- Job: a bush in the mouth of a telescoping lamp tube. It guides the next tube and stops it from being pulled out.
- Datum: the outer tube's mouth, on its axis.
- Outer tube: 14 mm outside, 13.2 mm bore, with a rear flat 5.6 mm from the axis inside. Two 3.5 mm cross holes lie 5.5 mm below the mouth, left and right.
- Inner tube: 12 mm outside, rear flat 5 mm from the axis. It slides by hand and is fitted from below after this part.
- A shoe on the inner tube's foot, 6 mm long and 13.1 mm in diameter, strikes this part's lower end at full draw. From the bush's top to the shoe's foot there must then be at least 24 mm of guidance.
- Pull at the stop: 20 N.
- The visible edge should look neat.
- Yearly number: 100,000. Dry rooms, no further lubrication.

Only 0.6 mm is free between the tubes, so the bush is a thin shank, about 0.5 mm thick, with a 2 mm band that covers the tube's cut edge. It reaches 19 mm down. With the shoe, the guided length at full draw is 2 + 19 + 6 = 27 mm.

Two pegs snap into the cross holes. Slots at front and rear let the shank's halves give inward, and the pegs' lower sides are sloped to help them in. Once the inner tube is through, it stands 0.1 mm or less behind the shank, while the pegs catch by 0.38 mm. They cannot spring out. The 20 N pull presses on 2 x 3.3 x 0.38 = 2.5 mm², or 8 MPa.

The bore has 0.12 mm of play over its upper 10 mm, where it guides, and 0.2 mm below. PA6 slides well dry and is springy enough for the snap. It is injection moulded, with the pegs on the parting line.

The model, in CadQuery:

```python
"""Mouth ring 14. The bright bush in a tube's mouth: guides the next tube, which locks its pegs, and stops that tube's shoe."""

import cadquery as cq

TUBE_D = (14, 12, 10, 8)
TUBE_WALL, KEY_FLAT, PLAY, GUIDE_PLAY = 0.4, 1, 0.2, 0.12
BAND_H, RING_PEG, PEG_HOLE = 2, 5.5, 3.5
RING_L = 19
RING_LAND = 8


def keyed(radius):
    """Section of the pole's pieces: round, with a flat at the rear that keys each stage in the next."""
    return (
        cq.Sketch()
        .circle(radius)
        .push([(0, 2 * radius - KEY_FLAT)])
        .rect(2 * radius, 2 * radius, mode="s")
        .reset()
        .vertices(">Y")
        .fillet(1)
        .reset()
    )


def rod(radius, low, high):
    """A length of the keyed section."""
    return cq.Workplane("XY", origin=(0, 0, low)).placeSketch(keyed(radius)).extrude(high - low)


def pegs(k):
    """Two pegs along x for the holes of a tube, with a lead-in on their lower side."""
    r, bore, size = TUBE_D[k] / 2 - 0.02, TUBE_D[k] / 2 - TUBE_WALL, PEG_HOLE - PLAY
    return (
        cq.Workplane("XZ")
        .polyline([(bore - 0.3, size), (bore - 0.3, -size * 0.75), (r, 0), (r, size)])
        .close()
        .revolve(360, (0, 0, 0), (0, 1, 0))
        .intersect(cq.Workplane("YZ").circle(size / 2).extrude(TUBE_D[k], both=True))
    )


def ring_bore(k):
    """Close on the next tube at the mouth, where it guides, and wider below."""
    inner = TUBE_D[k + 1] / 2
    return rod(inner + GUIDE_PLAY / 2, -RING_LAND, BAND_H).union(
        rod(inner + PLAY / 2, -RING_L, -RING_LAND)
    )


k = 0

band, shank = rod(TUBE_D[k] / 2, 0, BAND_H), rod(TUBE_D[k] / 2 - TUBE_WALL, -RING_L, 0)
catch, bore = pegs(k).translate((0, 0, -RING_PEG)), ring_bore(k)

# slots let the pegs give
slots = cq.Workplane("XY", origin=(0, 0, -1 - RING_L)).box(
    2, TUBE_D[k], RING_L, centered=(True, True, False)
)

result = (
    band.faces(">Z").edges().fillet(0.3)
    .union(shank)
    .union(catch)
    .cut(bore)
    .cut(slots)
)
```
